Two cast covers close the sides of a robot's upper arm, and each needs a seal against high-pressure jets and cleaning agents. One design serves both sides; that makes 1,600 a year.

Origin: the centre of the joint's upper end, in the plane of the seam, mm.
- The cover's edge runs round two circles of radius 48, at (0, 0) and (24, −171), and their tangents.
- The arm's milled rim is 5.5 wide inside that edge, with a round boss of 11 mm at each bolt. The cover's own rim is 4 wide, with bosses to match.
- M4 bolts pass at (−41, −8), (−17, −162), (28, −212), (64, −158) and (34, 24).
- At each bolt the cover has a pad, 7 mm across and 0.8 high, that lands metal to metal on the boss.

The seal is fitted together with the cover, often with the cover held upright, and should not fall off or creep into view.

The pads fix the closed gap at 0.8 mm, so thickness is the choice that matters. From 1.0 mm sheet the gasket is squeezed by 20% whatever the bolt torque.

FKM withstands the cleaning agents, and a steel-rule die cuts the whole shape in one stroke.

The band is 4.8 mm wide and follows the arm's rim. Its outer edge stays 0.7 inside the cover's, which leaves room for the rubber that the squeeze displaces. With an edge only 0.1 inside, the cover's rim presses 3.9 mm of the band, and with half of the displaced rubber going outward, the edge bulges by 3.9 × 0.2 / 2 / 0.8 = 0.5 mm and shows about 0.4 mm proud of the seam. From 0.7 inside, the rim presses 3.3 mm, the edge bulges by 3.3 × 0.2 / 2 / 0.8 = 0.4 mm, and it ends 0.3 inside the cover's. At each bolt the band swells into an eye, 11 mm across with a 7 mm hole, which fills the boss and fits round the pad. The ring of rubber round the pad is 2 mm wide, and it keeps water that follows the bolt out of the arm.

The same five eyes hang the gasket on the cover while it is fitted, so it needs no glue. As it is flat and plain, it turns over for the other side.

The part in OpenSCAD (millimetres):

```openscad
// Arm cover gasket. It lies flat on z = 0; the brief's origin is at x = 0, y = 330 here.

$fn = 240;

UPPER_ARM = 330;  // y of the brief's origin
RIM = 5.5;  // gasket land
LUG = 5.5;  // radius of the boss round a cover bolt
GASKET = 1.0;
SET_BACK = 0.7;  // from the cover's edge to the gasket's, so that the squeezed rubber doesn't bulge out of the seam
PAD = 7;  // round each bolt a cover keeps a pad of this diameter, which carries the gasket's eye and sets its squeeze
FORK = [[0, UPPER_ARM, 48], [24, 159, 48]];  // x, y, radius
FORK_BOLTS = [[-41, 322], [-17, 168], [28, 118], [64, 172], [34, 354]];

// The outline that runs round these circles (x, y, r).
module outline(circles, grow = 0) {
    hull()
        for (c = circles)
            translate([c[0], c[1]])
                circle(r = c[2] + grow);
}

module at_bolts() {
    for (p = FORK_BOLTS)
        translate(p)
            children();
}

module window() {
    difference() {
        outline(FORK, -RIM);
        at_bolts() circle(r = LUG);
    }
}

linear_extrude(height = GASKET)
    difference() {
        outline(FORK, -SET_BACK);
        window();
        at_bolts() circle(d = PAD);
    }
```
